- Supports the lower end of a fork's 20 mm locking bolt, which passes first through an index plate. Datum: the upright axis about which the fork turns.
- Bolt: 58 mm ahead of the axis. It reaches 12 mm below the index plate.
- Load here: 27 kN sideways, half of what the bolt holds.
- The only supports are the fork's two side plates, 70 mm apart inside. At this height their rear edges are about 106 mm ahead of the axis.
- Leave 1 mm under the index plate, which slides past.
- A fixed barrel, 64 mm diameter, stands on the axis.
- Site weather; 60 a year.

With this plate the bolt is held on both sides of the index plate. 53 kN then shears two sections of 314 mm², at 84 MPa; held only from above it would be 169.

The bolt lies behind the side plates, so the tie is a short cantilever. It is 70 mm wide, to fit between them, and 12 mm thick. At their rear edges it sees 27,000 N × 48 mm / 9800 mm³ = 132 MPa, which suits S355. It runs forward to 137 mm ahead, for about 30 mm of weld on each side, and its rear edge stays 8 mm from the barrel.

The bolt enters by 11 of the 12 mm. Its hole is drilled to 20.25 mm, so the bolt still drops in by spring. That leaves about 0.12 mm on each side, and welding can shift the tie by more, so the hole is drilled after the tie is welded in, in line with the hole in the fork's top plate that holds the bolt's housing. The outline is laser-cut.

The model, in CadQuery:

```python
"""Fork tie."""

import cadquery as cq

SLEW_LOCK_R = 58
FORK_Y = 35
FORK_TIE_X = (-137, -40)
FORK_TIE_T = 12
SLEW_PLUNGER = dict(thread=27, grip=15, height=50, pin=20, out=28, pull=28, seat=2)
LOCK_PLAY = 0.5

FORK_TIE_HOLE = SLEW_PLUNGER["pin"] + LOCK_PLAY / 2

front, rear = FORK_TIE_X
result = (
    cq.Workplane("XY")
    .moveTo((front + rear) / 2, 0)
    .rect(rear - front, 2 * FORK_Y)
    .extrude(FORK_TIE_T)
    .edges("|Z and >X")
    .fillet(15)
    .cut(cq.Workplane("XY").center(-SLEW_LOCK_R, 0).circle(FORK_TIE_HOLE / 2).extrude(FORK_TIE_T))
)
```
